- Fixed core at the rear of a 12 V solenoid; it attracts the plunger and stops it.
- Datum: front face of a 3 mm steel end disc with a 9 mm hole, to which the pole is fixed for good.
- Stands in a brass tube of 16.5 mm bore that begins 0.6 mm from the datum. Potting resin outside the tube must not get in; a 14 x 1.5 mm O-ring is available.
- The plunger lands 5.4 mm from the datum, on a loose 0.05 mm shim of 13 mm with a 6.2 mm hole. Its rear is a cone, 12.5 mm at the tip, widening 2° a side over 9 mm.
- At rest the plunger is 12 mm away, and the pull is weakest there.
- Return spring: 5.9 mm inside, needs centring.
- Axial load 200 N; landing peak about 3 kN, estimated.
- 50,000 a year.

With a flat face the pull would have to cross the full 12 mm. I raise an 8 mm deep cup round the landing floor, so its rim starts only about 4 mm from the plunger's tip. The cup's wall opens 2° like the cone and stays 0.7 mm from it, so the two never wedge.

C10C is soft, magnetic and cold heads well, which gives the cup and tail without cutting; only the O-ring groove is turned. That groove is 14.1 mm across and 2 mm wide, and squeezes the ring by 20%. The body is 16.34 mm, with a taper at the cup's rim to lead it into the tube.

A 6 mm nub on the floor grips the spring's 5.9 mm bore and centres the shim. The 8.9 mm tail passes through the disc and is riveted to an 11.5 mm head. Landing blows go through the body's broad shoulder into the disc, not through the rivet.

The model, in CadQuery:

```python
"""Pole."""

import math
import cadquery as cq

STROKE = 12
SLIP = 0.1  # play of pieces that drop in
FLANGE_T = 3.2
NOSE_L = 16.5
TIP_T = 1.5
LEAD_IN = 0.4
CAN_L = 43.5
RIM_T = 1.1
SEAL_H = 3
WASHER_T = 1.2
BUFFER_T = 1
TUBE_BORE = 16.5
TAPER, TAPER_L = 0.25, 1  # lead-ins of tube and pole
PLUNGER_D = TUBE_BORE - 0.16
PLUNGER_L = 35
CONE_TIP = 12.5
CONE_ANGLE = 2
CONE_GAP = 0.7
CUP_L, NUB_D, NUB_L, TAIL_D, RIVET_D, RIVET_T = 8, 6, 3, 9, 11.5, 1.2
ORING_CORD = 1.5
GROOVE_D = 14.1
GROOVE_W = 2
GROOVE_AT = 2
SHIM_T = 0.05
DISC_T = 3
CAN_Z = -FLANGE_T - CAN_L
SEAL_Z = NOSE_L - TIP_T - SEAL_H
WASHER_Z = SEAL_Z - WASHER_T
PLUNGER_Z = WASHER_Z - BUFFER_T - PLUNGER_L
DISC_Z = CAN_Z + RIM_T
POLE_Z = DISC_Z + DISC_T
SPRING_Z = PLUNGER_Z - STROKE
FLOOR_Z = SPRING_Z - SHIM_T


def half_section(points):
    """Half of a round piece's section, as (radius, z)."""
    return cq.Workplane("XZ").polyline(points).close()


def pole_section(riveted=True):
    """The cup reaches toward the plunger: it raises the pull at the wide gap and flattens it beyond. The nub is tight in the spring's end."""
    floor, tail, outer, cup = FLOOR_Z - POLE_Z, (TAIL_D - SLIP) / 2, PLUNGER_D / 2, CONE_TIP / 2 + CONE_GAP
    if riveted:
        end = [(0, -DISC_T - RIVET_T), (RIVET_D / 2 - LEAD_IN, -DISC_T - RIVET_T), (RIVET_D / 2, -DISC_T), (tail, -DISC_T)]
    else:
        z = -DISC_T - round(RIVET_T * ((RIVET_D - LEAD_IN) / 2 / tail) ** 2, 1)
        end = [(0, z), (tail, z)]
    return [*end, (tail, 0), (outer, 0), (outer, floor + CUP_L - TAPER_L), (outer - TAPER, floor + CUP_L),
            (cup + CUP_L * math.tan(math.radians(CONE_ANGLE)), floor + CUP_L), (cup, floor),
            (NUB_D / 2, floor), (NUB_D / 2, floor + NUB_L / 3), (NUB_D / 3, floor + NUB_L), (0, floor + NUB_L)]


riveted = True

groove = (
    cq.Workplane("XZ")
    .moveTo(GROOVE_D / 2, GROOVE_AT)
    .rect(ORING_CORD, GROOVE_W, centered=False)
    .revolve(360, (0, 0, 0), (0, 1, 0))
)

pole = half_section(pole_section(riveted)).revolve(360, (0, 0, 0), (0, 1, 0)).cut(groove)

result = pole
```
